The controller's display needs a clear pane in the front cover, to keep out dust and fingers. One per unit, 20,000 a year.

Take the inside face of the cover as datum. The cover is PC-ABS and 1.5 mm thick round the opening, which is 62 × 36 mm with 3 mm corner radii. The pane goes in from inside, must not be pushed through by a thumb from outside, and should lie flush with the front.

The display's glass lies 2 mm behind the datum. Its visible area is 57 × 32 mm, centred on the opening, and must not be covered or distorted. A soft foam frame, 1 mm thick when free, is stuck on the glass and should be squeezed by about a third. Screw bosses leave 72 mm of width behind the cover.

A thumb pushes inward, so the pane needs a seat that is joined to the cover as well as wide. A flange of 67 × 41 mm laps the opening by 2.5 mm all round and is solvent-cemented to the cover's inside. Polycarbonate bonds well to PC-ABS, and doesn't shatter when struck.

The flange's thickness follows from the foam. With the glass 2 mm back, 1.3 mm of flange leaves 0.7 mm for a 1 mm frame, which is 30% of squeeze.

The raised part fills the opening with 0.2 mm of play a side and stands 1.5 mm high, flush with the front. Its edge has a 1.2 mm bevel. The flat that remains is 59.2 × 33.2 mm, so the bevel stays outside the visible area.

The mould is polished, and the gate sits on the flange's edge, where the cover hides its mark.

The part in CadQuery (millimetres):

```python
"""Display window."""

import cadquery as cq

WALL = 2
PANEL_DEEP = 0.5
LCD_WINDOW = (62, 36)
LCD_FLANGE = (67, 41, 1.3)
LCD_CORNER = 2

gap, corner, bevel = 0.4, 2.8, 1.2

window = (
    cq.Workplane("XY")
    .rect(LCD_WINDOW[0] - gap, LCD_WINDOW[1] - gap)
    .extrude(WALL - PANEL_DEEP)
    .edges("|Z")
    .fillet(corner)
    .faces(">Z")
    .edges()
    .chamfer(bevel)
)

flange = (
    cq.Workplane("XY")
    .rect(*LCD_FLANGE[:2])
    .extrude(-LCD_FLANGE[2])
    .edges("|Z")
    .fillet(LCD_CORNER)
)

result = window.union(flange)
```
